Inside a drone's round hull, one upright stands behind each of six arms. It ties the strengthened wall above the arm to the belly, and carries a flat arc under the equipment board.

All sizes are from the hull's centre at arm height, in the arm's vertical plane.
- Belly: 61.4 mm down. From radius 190 mm outward a doubler raises it by 0.61 mm.
- Wall with its doubler: inner face a sphere of 217.8 mm radius; the doubler ends 74 mm up.
- Rim: above the doubler the hull turns inward, with its underside 75.4 mm up.
- The wall has a 95 mm port round the arm's axis; three motor leads pass beside this part.
- Arc: underside 30 mm down, 2 mm thick, with a slot 9.5 x 1.8 mm at radius 156 mm, long side radial.
- A forked floor plate guides the part sideways in a 1.8 mm slot.
- The thin shell may be 2 mm out in radius.
- An arm puts up to 87 N m into the wall here.
- Make 1,800 a year, light and without dedicated tooling.

The shell's radius isn't exact, so I don't make a part that has to fit it. This one slides outward in the fork until its head meets the doubler, between 63 and 73 mm up, and is then glued. Its heel steps up 3 mm before the doubler's foot begins, which leaves room for that slide. The tab has play in the 9.5 mm slot for the same reason. It is only 2 mm wide, because the 1.3 mm rounds at its root take up part of the slot: they meet the slot's end after about 2.6 mm each way, and a shell 2 mm out asks for 2.1 mm. With a 4 mm tab they would meet it after 1.65 mm, and the arc would then ride up on them by about 0.4 mm.

Within 30 mm of the arm's axis the post's back stands at radius 208 mm, and further in above and below that, so it stays clear of the port.

It is routed from 1.5 mm phenolic laminate, which is half as dense as aluminium and needs no tool of its own. The loads run between three places: heel, head and arc. So the web is a truss, with 4 mm chords (3.3 mm at the narrowest, just above the heel) and 3 mm struts, and the rest is cut away. Inside corners are rounded to at least 1.3 mm for the cutter.

CAD program (FreeCAD, mm):

```python
"""Rib, drawn lying flat: from the hull's centre x points outward and y up; z is the thickness."""

import math
import FreeCAD as App
import Part
from FreeCAD import Vector


def atan(rise, run):
    return math.degrees(math.atan2(rise, run))


GLUE_LINE = 0.15
BOARD_T, THIN_T, ROUTED_R = 2, 1.5, 2  # laminate sheets, and the corners that the router leaves in them
SHELL_WALL = 0.61
BODY_R = 219
BELLY = 62
FLOOR = SHELL_WALL - BELLY
DOUBLER_T = 0.46
DOUBLER_FOOT = 190
DOUBLER_RISE = GLUE_LINE + DOUBLER_T
ARC_Z = -30
ARC_R = 156
BEAM_TOP = ARC_Z - GLUE_LINE
RIB_TOE, RIB_HEEL, RIB_POST, RIB_BACK, RIB_KNEE, RIB_HEAD, RIB_TOP = 118, 194, 186, 208, 140, 63, 73
RIB_CHORD, RIB_STRUT, RIB_TAB_L, RIB_CORNER, RIB_PLAY = 4, 3, 2, 1.3, 3  # the tab's root rounds need room in the arc's slot too
RIB_BASE = FLOOR + GLUE_LINE


def plate(points):
    """A flat plate of the rib's thickness with the given corners."""
    corners = [Vector(x, y, 0) for x, y in points]
    return Part.Face(Part.makePolygon(corners + corners[:1])).extrude(Vector(0, 0, THIN_T))


def round_corners(shape, corners, radius):
    """Round the upright edges that stand at the given corners."""
    middles = [Vector(x, y, THIN_T / 2) for x, y in corners]
    edges = [e for e in shape.Edges if any(e.CenterOfMass.distanceToPoint(m) < 0.01 for m in middles)]
    return shape.makeFillet(radius, edges)


def truss_windows(room, nodes, strut, corner):
    """What a zigzag of struts from node to node leaves open of a room."""
    struts = []
    for (x0, y0), (x1, y1) in zip(nodes, nodes[1:]):
        bar = Part.makeBox(math.hypot(x1 - x0, y1 - y0), strut, THIN_T, Vector(0, -strut / 2, 0))
        bar.rotate(Vector(0, 0, 0), Vector(0, 0, 1), atan(y1 - y0, x1 - x0))
        bar.translate(Vector(x0, y0, 0))
        struts.append(bar)
    windows = []
    for window in room.cut(struts).Solids:
        uprights = [e for e in window.Edges if e.BoundBox.ZLength > THIN_T / 2]
        windows.append(window.makeFillet(corner, uprights))
    return windows


def make_rib():
    """A truss that stands on the belly and carries an arc. It slides outward in the floor plate's fork until its head meets the doubler, whatever the shell's
    true size: its heel steps over the doubler's foot, and it stands clear of the rim and of the port. Foot, heel and head are bonded, with a fillet on both sides."""
    low, high, chord = RIB_BASE, BEAM_TOP, RIB_CHORD
    heel = [(DOUBLER_FOOT - 2 * RIB_PLAY, low), (DOUBLER_FOOT - RIB_PLAY, low + DOUBLER_RISE), (RIB_HEEL, low + DOUBLER_RISE)]
    web = plate([(RIB_TOE, low), *heel, (RIB_BACK, high), (RIB_BACK, -high), (RIB_BACK - chord, RIB_HEAD - chord), (BODY_R, RIB_TOP),
                 (RIB_POST, RIB_TOP), (RIB_POST, high), (RIB_KNEE, high)])
    web = web.common(Part.makeCylinder(BODY_R - SHELL_WALL - DOUBLER_RISE - GLUE_LINE, THIN_T))
    tab = Part.makeBox(RIB_TAB_L, 2 * BOARD_T, THIN_T, Vector(ARC_R - RIB_TAB_L / 2, high - BOARD_T, 0))
    web = web.fuse(tab).removeSplitter()
    web = round_corners(web, [(RIB_POST, high)], 2 * chord)
    web = round_corners(web, [(RIB_BACK - chord, RIB_HEAD - chord), (ARC_R - RIB_TAB_L / 2, high), (ARC_R + RIB_TAB_L / 2, high)], RIB_CORNER)

    floor, deck, post, back = low + chord, high - chord, RIB_POST + chord, RIB_BACK - chord
    room = plate([(RIB_TOE + 2 * chord, floor), (RIB_HEEL - chord / 2, floor), (back - chord / 2, deck), (RIB_KNEE + chord / 2, deck)])
    nodes = [(RIB_KNEE + chord / 2, deck), (ARC_R, floor), ((ARC_R + RIB_HEEL) / 2, deck), (RIB_HEEL - chord / 2, floor)]
    windows = truss_windows(room, nodes, RIB_STRUT, ROUTED_R)
    room = plate([(post, high), (back, high), (back, -high), (back - chord, RIB_HEAD - chord), (post, RIB_HEAD - chord)])
    nodes = [(post, high), (back, high / 3), (post, -high / 3), (back, -high), (post, RIB_HEAD - chord)]
    windows += truss_windows(room, nodes, RIB_STRUT, RIB_CORNER)
    return web.cut(windows)


result = make_rib()
Part.show(result)
```
